Rear half of the motor housing of a walking toy, used indoors; 50,000 a year. Millimetres: x along the box, y rearward from the seam, z up.

- Front half: outline x -37 to 35.5, z 12.5 to 60, but only up to z 48 left of x -15. Tongues enter inside the walls. Screws of 2.2 at (x, z) = (-32.4, 33.3) and (±27.5, 16.7), the lower two in spigots 4.4 x 5.5.
- Steel gear pins of 2 at (-8.3, 40), (-17.4, 33.9), (-13, 23.9), ending at y 0.8, 3.2, 9.4; gears need stops at y -4.1, 1.2, 6.4.
- Output sleeve of 8.2 at (0, 25), to y 13.3, with a wheel of 20.7 from y 2 to 6; a 6 mm axle can be pushed into its end from outside.
- Outer face y 15: pressed spacers of 8.5, 5.5 deep, at (±30, 25), with 6 mm axles right through; pegs for 7.2 holes, 4.8 deep, at (±20, 25), whose 7.9 collars reach in 1 mm.
- Motor's rear flat: y 1.3, x 6 to 31, z 40; hold it. Board edge: y 1.3, z 52.3, 1 thick.
- Two AAA cells along x at y 8.2, z 42.4 and 53.1, loaded from the left; hooked door at x -15, M2 insert of 3 at y 11.4, z 34.4.
- Right end: cap screw at y 8, z 21.5; switch board at x 37, locating hole of 2 at y 8.2, z 31; contacts on the cell axes.
- Infrared must pass.

Most of this half is a cell bay, so I build the bay as a moulded tunnel and hang the other interfaces around it. Clear smoked ABS passes infrared and moulds well. The half parts at the seam; slides form the bay, the top hook's window and the cap end.

The bay is 10.8 x 21.4 mm at its closed end and widens by 0.25 degrees a side, so the slide pulls out to the left. Its wall toward the motor is about 1.3 mm. Two narrow, tapered ribs on that wall reach 0.15 mm past the motor's flat, to crush against it and take up the play without a clamp. Mouldings and motor cases vary by some 0.1 mm, so with a reach of only 0.02 mm many motors would sit loose; with 0.15 mm the ribs still bite by 0.05 mm. They stand 0.35 mm off the wall, and their 0.8 mm feet leave a crest of 0.1 mm.

Each gear pin enters a blind boss whose end face is also the gear's stop. The bosses differ in length because the gears end at different depths. Countersunk mouths catch the pins as the box closes, and the two spigots guide the half first. Plus and minus signs are sunk 0.25 mm into the outer wall beside each cell.

The model, in CadQuery:

```python
"""Box rear."""

import math
import cadquery as cq

PITCH = 10                       # hole to hole
ROD = 10                         # section of rods and frames
HOLE = 7.2
MOUTH = 8
MOUTH_DEPTH = 1.1
AXLE = 6
PEG_SHORT = 4.8
SPACER_SEAT_D = 8.4
SPACER_SEAT = 5.5
SPACER_LAND = 3.2
PLAY = 0.2
PIN_PLAY = 0.05
CHAMFER = 0.4                    # lead-in of bores, seats and spigots
DRAFT, ROD_DRAFT, BOSS_DRAFT = 0.6, 0.8, 1
MODULE = 1
PINION_TEETH = 20
GEAR_TEETH = 40
SHIN = 2 * PITCH
AXLE_Z = SHIN + ROD / 2
CRANK_X = MODULE * (PINION_TEETH + GEAR_TEETH) / 2
PIVOT_X = 2 * PITCH
BOX_Y = 15                                   # half the box's width
WALL, BOX_EDGE, BOX_CORNER = 1.5, 1, 4
BOX_LEFT, BOX_END, BOX_BOTTOM, BOX_TOP = -37, 35.5, 12.5, 60
STEP_X, STEP_Z = -15, 48                     # the low end over the reducer
FLOOR_Y = BOX_Y - WALL
WELL_Y = 8
WELL_Z = 21.5
WELL_FLOOR = 41
PILOT = 1.7
SCREW_HOLE = 2.5
SCREW_WELL = 4.8
BOX_SCREWS = [(-32.4, 33.3), (-27.5, 16.7), (27.5, 16.7)]
SPIGOT_D, SPIGOTS = 4.4, (0, 5.5, 5.5)       # the lower bosses nest, and guide the rear half before it meets a gear pin
SCREW_BOSS_R, POST_R, SOCKET_R, BUSH_H = 3.5, 2.3, 5.6, 2.5
RIM, RIM_H = 1, 1.2                          # spigot that locates the cap
CELL_PITCH = 10.6
BAY_Y, BAY_Z, BAY_W, BAY_H, BAY_CORNER, BAY_DRAFT = 8.2, 47.75, 10.8, 21.4, 1.5, 0.25
BAY_END, BAY_UNDER, BAY_WALL = BOX_END - WALL, 1.5, 1.3
LID_Y, LEDGE_Z = 2.5, 30.7                   # the rear half is cut back to these before the door
DOOR_SCREW = (11.4, 34.4)
DOOR_LUG = 2.3
DOOR_LIFT = 1.2
HOOK_W, HOOK_T, HOOK_FROM = 6, 1.2, 2.5      # lifted, the door hangs on a hook at each end; the screw only locks it
FOOT_Y, FOOT_W, FOOT_FROM = 6.8, 2.2, WALL + PLAY
CAPTIVE_THREAD = 3
INSERT_D = 3
SHROUD_GAP = 4.5
MARK, MARK_W, MARK_IN = 4, 0.8, 4.5          # plus and minus on the bay's wall
MOTOR_FLATS = 15.1
MOTOR_POCKET, MOTOR_CRUSH = 0.3, 0.15        # it lies in a pocket of the front wall, held there by two crush ribs of the rear half, which outreach the 0.1 that parts vary by
MOTOR_Y = MOTOR_FLATS / 2 - FLOOR_Y - MOTOR_POCKET
MOTOR_Z = 40
SADDLES = (11, 23.5)
FINE = 0.5
SMALL_TEETH = 12
WHEEL_TEETH = 32
OUTPUT_TEETH = 40
WHEEL_W = 2
SMALL_W = 5.6
CROWN_DISC = 1.2
CROWN_PINION = 4.8
CROWN_ROOT = 2.75
CROWN_FLOAT = (0.03, 0.12)                   # the teeth push it against its front boss; backward it floats less than the root clearance
PIN_D, PIN_L, PIN_SEATS, PIN_CORE, PIN_BOSS_R = 2, 14, (3, 4, 3), 1.5, 2
JOURNAL_D = 8.2
CROWN_Y = MOTOR_Y - CROWN_ROOT - CROWN_DISC
SECOND_Y = -6.6
THIRD_Y = -1.4
CROWN_AT = cq.Vector(-8.25, MOTOR_Z)
THIRD_ANGLE = 185
BOARD = 1
MAIN_LEFT = -7.5
MAIN_RIGHT = 33.8
MAIN_Z = 52.3
MAIN_CLIPS = (-7, 27.5)
SWITCH_BOARD_X = 37
SWITCH_PINS = [(-BAY_Y, BAY_Z), (BAY_Y, 31)]             # pads of the box with a pin that locates the switch board
SWITCH_POSTS = [(-y, z) for y, z in SWITCH_PINS]         # pads on which the cap holds it down
SWITCH_POST_D, SWITCH_PIN_D, SWITCH_PIN_L = 3, 1.8, 5
TICK_DEPTH = 0.25


def outline(corners):
    """A sketch through corners (x, y, radius)."""
    points = [(x, y) for x, y, _ in corners]
    sketch = cq.Sketch().polygon([*points, points[0]])
    for x, y, radius in corners:
        if radius:
            sketch = sketch.vertices(cq.selectors.NearestToPointSelector((x, y, 0))).fillet(radius).reset()
    return sketch


def discs(radius, *places):
    return cq.Sketch().push(places).circle(radius).reset()


def panel(x0, x1, y0, y1, radius=0):
    return outline([(x0, y0, radius), (x1, y0, radius), (x1, y1, radius), (x0, y1, radius)])


# "XZ": sketches in (x, z), levels count toward -y
# "YZ": sketches in (y, z), levels count toward +x
def drafted(sketch, start, end, plane="XZ", taper=DRAFT):
    """Extrudes a sketch between two levels over a plane; it narrows toward the end by the draft."""
    return cq.Workplane(plane).workplane(offset=start).placeSketch(sketch).extrude(end - start, taper=taper)


def lean(height, draft=DRAFT):
    return height * math.tan(math.radians(draft))


def bore(diameter, places, start, end, plane="XZ", taper=DRAFT):
    """Drafted holes that have their diameter at the end."""
    return drafted(discs(diameter / 2 + lean(abs(end - start), taper), *places), start, end, plane, taper)


def lead_in(diameter, places, level, way, plane="XZ", size=CHAMFER):
    """Countersinks the mouths of holes that go in from a level."""
    return drafted(discs(diameter / 2 + size, *places), level, level + way * (size + 0.1), plane, 45)


def spigot(diameter, places, start, end, plane, tip=2 * CHAMFER):
    """Drafted pegs with a cone at the end."""
    shoulder = end - math.copysign(tip, end - start)
    cone = drafted(discs(diameter / 2 - lean(abs(shoulder - start)), *places), shoulder, end, plane, 30)
    return drafted(discs(diameter / 2, *places), start, shoulder, plane).union(cone)


def meeting(a, ra, b, rb, side):
    """Where a circle about a cuts one about b, left (1) or right (-1) of the line from a to b."""
    span = b - a
    angle = math.acos((ra ** 2 + span.Length ** 2 - rb ** 2) / (2 * ra * span.Length))
    turn = math.atan2(span.y, span.x) + side * angle
    return a + cq.Vector(ra * math.cos(turn), ra * math.sin(turn))


OUTPUT_AT = cq.Vector(0, AXLE_Z)
STAGE = FINE * (SMALL_TEETH + WHEEL_TEETH) / 2
THIRD_AT = OUTPUT_AT + cq.Vector(math.cos(math.radians(THIRD_ANGLE)), math.sin(math.radians(THIRD_ANGLE))) * (FINE * (SMALL_TEETH + OUTPUT_TEETH) / 2)
SECOND_AT = meeting(THIRD_AT, STAGE, CROWN_AT, STAGE, 1)
PINS = [(at, y + width + behind, y - before - seat) for (at, y, width, before, behind), seat in zip(
    [(CROWN_AT, CROWN_Y, CROWN_DISC + CROWN_PINION, *CROWN_FLOAT), (SECOND_AT, SECOND_Y, WHEEL_W + SMALL_W, PLAY, PLAY), (THIRD_AT, THIRD_Y, WHEEL_W + SMALL_W, PLAY, PLAY)], PIN_SEATS)]
CRANKS = [(side * CRANK_X, AXLE_Z) for side in (-1, 1)]
SOCKETS = [(side * PIVOT_X, AXLE_Z) for side in (-1, 1)]
CELL_ZS = [BAY_Z + way * CELL_PITCH / 2 for way in (-1, 1)]
TERMINALS = [(BAY_Y, z) for z in CELL_ZS]
DOOR_TOP = BAY_Z + BAY_H / 2
DOOR_FOOT = DOOR_SCREW[1] - DOOR_LUG


def box_block(depth, inset=0.0, end=BOX_END + 1):
    """The stepped box as a drafted block: a low part over the full length and a tall one beside the step."""
    left, low, top, step_x, step_z, corner = BOX_LEFT + inset, BOX_BOTTOM + inset, BOX_TOP - inset, STEP_X + inset, STEP_Z - inset, BOX_CORNER - inset
    long_part = outline([(left, low, corner), (end, low, 0), (end, step_z, 0), (left, step_z, corner)])
    tall_part = outline([(step_x, AXLE_Z, 0), (end, AXLE_Z, 0), (end, top, 0), (step_x, top, 2 - inset)])
    return drafted(long_part, 0, depth).union(drafted(tall_part, 0, depth))


def box_half():
    """The rear shell with its bearings, sockets, screw bosses and the cap's seat."""
    face, floor = -BOX_Y, -FLOOR_Y
    half = (
        box_block(face)
        .faces(">Y").edges().filter(lambda e: e.Center().x < BOX_END).fillet(BOX_EDGE)
        .cut(drafted(panel(-1, BOX_Y + 1, BOX_BOTTOM - 1, BOX_TOP + 1), BOX_END, BOX_END + 2, "YZ", 0))
        .cut(box_block(floor, WALL, BOX_END - WALL))
    )
    # bearings of the three axles and sockets for the frame's pegs
    half = (
        half
        .union(drafted(discs(SOCKET_R, *SOCKETS), floor, face + PEG_SHORT + PLAY + 1.2, taper=BOSS_DRAFT))
        .union(drafted(discs(SOCKET_R, *CRANKS), floor, face + SPACER_SEAT, taper=BOSS_DRAFT))
        .union(drafted(discs(JOURNAL_D / 2 + 1.3, OUTPUT_AT), floor, floor + BUSH_H))
    )
    for a, b in ((BOX_LEFT + 1, -CRANK_X), (CRANK_X, BOX_END - 1)):
        half = half.union(drafted(panel(a, b, AXLE_Z - 2.6, AXLE_Z + 2.6), floor, face + SPACER_SEAT, taper=BOSS_DRAFT))
    half = (
        half
        .cut(drafted(discs(HOLE / 2 + lean(MOUTH_DEPTH, ROD_DRAFT), *SOCKETS), face, face + PEG_SHORT + PLAY, taper=ROD_DRAFT))
        .cut(drafted(discs(MOUTH / 2, *SOCKETS), face, face + MOUTH_DEPTH, taper=ROD_DRAFT))
        .cut(drafted(discs(SPACER_SEAT_D / 2, *CRANKS), face, face + SPACER_LAND, taper=0))
        .cut(bore(SPACER_SEAT_D, CRANKS, face + SPACER_SEAT, face + SPACER_LAND, taper=BOSS_DRAFT))
        .cut(lead_in(SPACER_SEAT_D, CRANKS, face, 1, size=0.3))
        .cut(drafted(discs((JOURNAL_D + PLAY) / 2, OUTPUT_AT), floor + BUSH_H, floor, taper=0))
        .cut(lead_in(JOURNAL_D + PLAY, [OUTPUT_AT], floor + BUSH_H, -1))
        .cut(drafted(discs(AXLE / 2 + 0.4, OUTPUT_AT), face, floor, taper=0))
        .union(drafted(discs(SCREW_BOSS_R, *BOX_SCREWS), floor, 0))
    )
    # rim and screw post for the cap, pads and a pin for the switch board
    rim = WALL + PLAY
    reach, low, top = BOX_Y - rim, BOX_BOTTOM + rim + 0.1, BOX_TOP - rim - 0.1
    ring = [(0, low), (reach, low), (reach, top), (0, top), (0, top - RIM), (reach - RIM, top - RIM), (reach - RIM, low + RIM), (0, low + RIM)]
    return (
        half
        .union(drafted(outline([(y, z, 0) for y, z in ring]), BOX_END, BOX_END + RIM_H, "YZ", 0))
        .union(drafted(discs(POST_R, (WELL_Y, WELL_Z)), BOX_END, WELL_FLOOR - 1.3, "YZ"))
        .cut(drafted(discs(PILOT / 2, (WELL_Y, WELL_Z)), WELL_FLOOR, BOX_END - WALL - 0.5, "YZ", 0))
        .union(drafted(discs(SWITCH_POST_D / 2, *[p for p in SWITCH_POSTS + SWITCH_PINS if p[0] > 0]), BOX_END, SWITCH_BOARD_X, "YZ", 0))
        .union(spigot(SWITCH_PIN_D, [p for p in SWITCH_PINS if p[0] > 0], SWITCH_BOARD_X, SWITCH_BOARD_X + SWITCH_PIN_L, "YZ"))
    )


def board_clips(body, start, end):
    """Lugs with a flared slot for the main board's edge."""
    left, top = MAIN_LEFT - PLAY / 2, MAIN_Z + BOARD + PLAY
    for x in MAIN_CLIPS:
        flare = panel(max(x - 2.2, left) - CHAMFER, x + 2.2 + CHAMFER, MAIN_Z - CHAMFER, top + CHAMFER)
        body = (
            body
            .union(drafted(panel(x - 2, x + 2, MAIN_Z - 1.2, top + 1.1), start, end, taper=0))
            .cut(drafted(flare, end, end - CHAMFER - 0.1, taper=45))
        )
    return body.cut(drafted(panel(left, MAIN_RIGHT, MAIN_Z, top), end, start, taper=0))


def bay_room():
    """The cells' room, which widens toward its mouth."""
    more = lean(BAY_END - STEP_X + 1, BAY_DRAFT)
    w, h = BAY_W / 2 + more, BAY_H / 2 + more
    return drafted(panel(BAY_Y - w, BAY_Y + w, BAY_Z - h, BAY_Z + h, BAY_CORNER), STEP_X - 1, BAY_END, "YZ", BAY_DRAFT)


def hook_window():
    return panel(STEP_X + HOOK_FROM - PLAY / 2, STEP_X + HOOK_FROM + HOOK_T + 2 * PLAY, BAY_Y - HOOK_W / 2 - PLAY, BAY_Y + HOOK_W / 2 + PLAY)


def foot_window():
    return panel(FOOT_Y - FOOT_W / 2 - PLAY, FOOT_Y + FOOT_W / 2 + PLAY, DOOR_FOOT - DOOR_LIFT - PLAY / 4, DOOR_FOOT + HOOK_T + PLAY / 2)


# cell bay, the recess before its door, screw wells and pin bosses
y, z = DOOR_SCREW
left, low, floor = BOX_LEFT + 0.5, LEDGE_Z - WALL, BAY_Z - BAY_H / 2 - BAY_WALL
door_filler = outline([(left, low, 0), (STEP_X + FOOT_FROM, low, 0), (STEP_X + FOOT_FROM, STEP_Z - 0.5, 0), (left, STEP_Z - 0.5, BOX_CORNER - 0.5)])
bay_filler = outline([(STEP_X + 0.5, floor, 0), (BOX_END - 0.5, floor, 0), (BOX_END - 0.5, BOX_TOP - 0.5, 0), (STEP_X + 0.5, BOX_TOP - 0.5, WALL)])
insert_end = STEP_X + CAPTIVE_THREAD + 1
rear = (
    box_half()
    .union(drafted(door_filler, -FLOOR_Y, -BAY_UNDER).union(drafted(bay_filler, -FLOOR_Y, -BAY_UNDER)))
    .union(drafted(panel(STEP_X + 1, insert_end + 1.2, z - INSERT_D, z + INSERT_D), -FLOOR_Y, INSERT_D - y))
    .cut(drafted(panel(BOX_LEFT - 1, STEP_X + 0.25, LEDGE_Z, BOX_TOP + 1), -BOX_Y, -LID_Y))
    .union(drafted(discs(DOOR_LUG - 0.1, DOOR_SCREW), STEP_X + 1, STEP_X, "YZ", 0))
    .cut(drafted(discs(INSERT_D / 2, DOOR_SCREW), STEP_X, insert_end, "YZ", 0))
    .cut(lead_in(INSERT_D, [DOOR_SCREW], STEP_X, 1, "YZ", 0.3))
    .cut(bay_room())
    .cut(drafted(hook_window(), BOX_TOP, DOOR_TOP, "XY", 0))
    .cut(drafted(foot_window(), STEP_X, STEP_X + FOOT_FROM, "YZ", 0))
    .cut(drafted(discs(SHROUD_GAP / 2, *TERMINALS), BOX_END, BAY_END, "YZ", 0))
    .cut(lead_in(SHROUD_GAP, TERMINALS, BOX_END, -1, "YZ"))
)

# which way each cell lies
mark_xs = (STEP_X + MARK_IN, BAY_END - MARK_IN)
bars = cq.Sketch().push([(x, level) for x in mark_xs for level in CELL_ZS]).rect(MARK, MARK_W).reset()
uprights = cq.Sketch().push(list(zip(mark_xs, CELL_ZS))).rect(MARK_W, MARK).reset()
for strokes in (bars, uprights):
    rear = rear.cut(drafted(strokes, -BOX_Y, TICK_DEPTH - BOX_Y, taper=0))

for x in SADDLES:
    rear = rear.union(drafted(panel(x - 0.4, x + 0.4, MOTOR_Z - 3, MOTOR_Z + 5), -BAY_UNDER, MOTOR_CRUSH - MOTOR_Y - MOTOR_FLATS / 2, taper=45))

for at, long in zip(BOX_SCREWS, SPIGOTS):
    if long:
        rear = (
            rear
            .cut(drafted(discs((SPIGOT_D + PLAY / 2) / 2, at), 0, -long))
            .cut(lead_in(SPIGOT_D + PLAY / 2, [at], 0, -1))
        )
    rear = (
        rear
        .cut(drafted(discs(SCREW_WELL / 2, at), -BOX_Y, -long - WALL))
        .cut(drafted(discs(SCREW_HOLE / 2, at), -long, -long - WALL, taper=0))
    )

for (at, boss, start), root in zip(PINS, (BAY_UNDER, BAY_UNDER, FLOOR_Y)):
    end = start + PIN_L + PLAY
    if at == SECOND_AT:      # this boss stands through the thin wall before the door
        rear = rear.union(drafted(discs(PIN_BOSS_R, at), -root, -end - 1))
    rear = (
        rear
        .union(drafted(discs(PIN_BOSS_R, at), -root, -boss))
        .cut(bore(PIN_D + PIN_PLAY, [at], -boss, -end))
        .cut(lead_in(PIN_D + PIN_PLAY, [at], -boss, -1))
    )
    if at == THIRD_AT:
        rear = rear.cut(drafted(discs(PIN_CORE / 2, at), -end, -FLOOR_Y))

result = board_clips(rear, -BAY_UNDER, 2 - BAY_UNDER)
```
